Two of these, one at each end, hold three capacitor elements together as a pack in oil. Datum: the pack's centre, on the element's end face.

- Elements: 48 mm diameter, at (±30.8, 20.5) and (0, -20.5). Each has a core with a 6 mm bore that stands out 3 mm.
- Live ends of different phases are 3.3 mm apart in two gaps and 13.6 mm in the third; part the close ones.
- In each gap a copper strip, 8 mm wide in a 9.6 mm sleeve, joins the lower face of one element to the upper face of the next. The strips stand at (±29, -10.2) and (0, 15.5), and their ends lie flat on the faces.
- Slides in a liner, 110.2 x 89.6 mm, corner radius 13.6 mm.
- At the upper end, 16 mm wide conductors come down to the faces at (±24, 33.5) and (0, -33.5). Across each gap lies a resistor, 5 mm thick, with its axis 4 mm above the faces and 35 mm over its wires. All are soldered with the part in place.
- Posts press at (±40, 14.5) and (±15, -14.5) with the pack's weight, about 10 N.
- 24,000 a year.

The element pattern is symmetrical, so one moulding fits both ends and one mould makes all 24,000. Polypropylene insulates and is cheap to mould.

A 2 mm plate, 109.8 x 89.2 mm, rests on the cores and slides in the liner with 0.2 mm on each side; its rounded edge leads it in. Three pegs, 5.8 mm thick and 9 mm long, enter the core bores and fix the spacing. They are hollow, so their walls are thinner than the plate and do not sink.

A fin 2 mm thick stands in each close gap and reaches 10 mm past the end faces. It is 22 mm long, which leaves 1.2 mm to the strip's sleeve. The wide gap needs none: its strip stands 6.6 mm from the element of the other phase.

Windows let the conductors, resistors and soldering iron through. They miss the four places where the posts press. Where a resistor crosses a fin, the window goes 2 mm deeper and leaves a saddle under it. Pegs and fins have 1° of draft, the windows 3°.

CAD program (CadQuery, mm):

```python
"""Pack cap. One at each end of the pack: its pegs space the cores, and its fins part the bare ends of different phases.

Drawn as it lies on the upper end. Z = 0 is the plate's underside, on the cores, 3 mm above the elements' end faces.
"""

from math import atan2, degrees
import cadquery as cq

CAN_L = 113
CAN_W = 92.4
CAN_R = 15
STUD_PITCH = 24
TAB_STEP = 29
TAB_TO = 38
ELEMENT_X = 30.8
ELEMENT_Y = 20.5
CAP_T, CAP_INSET, CAP_DRAFT = 2, 1.6, 1
PEG_D, PEG_BORE, PEG_H, FIN_L, FIN_T, FIN_H = 5.8, 3, 9, 22, 2, 13
TAB_WINDOW, RESISTOR_WINDOW, WINDOW_DRAFT, SADDLE_H = (22, 15), (38, 9), 3, 2
PHASES = (-STUD_PITCH, 0, STUD_PITCH)


def can_outline(grow, z=0):
    """The can's plan, grown on all sides, at height z."""
    return (
        cq.Workplane("XY", origin=(0, 0, z))
        .rect(CAN_L - 2 * CAN_R, CAN_W - 2 * CAN_R)
        .offset2D(CAN_R + grow)
    )


def cap_windows():
    """The ways through a cap for tabs, resistors and the soldering iron; they leave a saddle in each fin."""
    depth = CAP_T + SADDLE_H
    return (
        cq.Workplane("XY", origin=(0, 0, CAP_T))
        .pushPoints(TERMINALS)
        .rect(TAB_WINDOW[0] - 2 * CAP_T, TAB_WINDOW[1] - 2 * CAP_T)
        .offset2D(CAP_T)
        .extrude(-depth, taper=WINDOW_DRAFT)
        .pushPoints(GAPS)
        .slot2D(*RESISTOR_WINDOW, angle=90)
        .extrude(-depth, taper=WINDOW_DRAFT)
    )


TERMINALS = [(x, (TAB_STEP + TAB_TO) / 2 * (1 if x else -1)) for x in PHASES]
ELEMENTS = [(-ELEMENT_X, ELEMENT_Y), (0, -ELEMENT_Y), (ELEMENT_X, ELEMENT_Y)]
GAPS = [
    cq.Location(
        cq.Vector((ax + bx) / 2, (ay + by) / 2, 0),
        cq.Vector(0, 0, 1),
        degrees(atan2(ax - bx, by - ay)),
    )
    for (ax, ay), (bx, by) in zip(ELEMENTS, ELEMENTS[1:] + ELEMENTS[:1])
]

cap = can_outline(-CAP_INSET).extrude(CAP_T)
cap = cap.faces(">Z").edges().fillet(CAP_T / 2)  # leads the pack into its liner

cap = cap.pushPoints(ELEMENTS).circle(PEG_D / 2).extrude(-PEG_H, taper=CAP_DRAFT)
bores = (
    cq.Workplane("XY", origin=(0, 0, -PEG_H))
    .pushPoints(ELEMENTS)
    .circle(PEG_BORE / 2)
    .extrude(PEG_H, taper=CAP_DRAFT)
)
cap = cap.cut(bores)

fins = (
    cq.Workplane("XY")
    .pushPoints(GAPS[:2])
    .rect(FIN_L - FIN_T / 2, FIN_T / 2)
    .offset2D(FIN_T / 4)
    .extrude(-FIN_H, taper=CAP_DRAFT)
)
cap = cap.union(fins)
# the roots of the fins, between the pegs
fin_roots = cq.selectors.BoxSelector((-ELEMENT_X, -FIN_L / 2, -0.1), (ELEMENT_X, FIN_L / 2, 0.1))
cap = cap.edges(fin_roots).fillet(FIN_T / 4)

result = cap.cut(cap_windows())
```
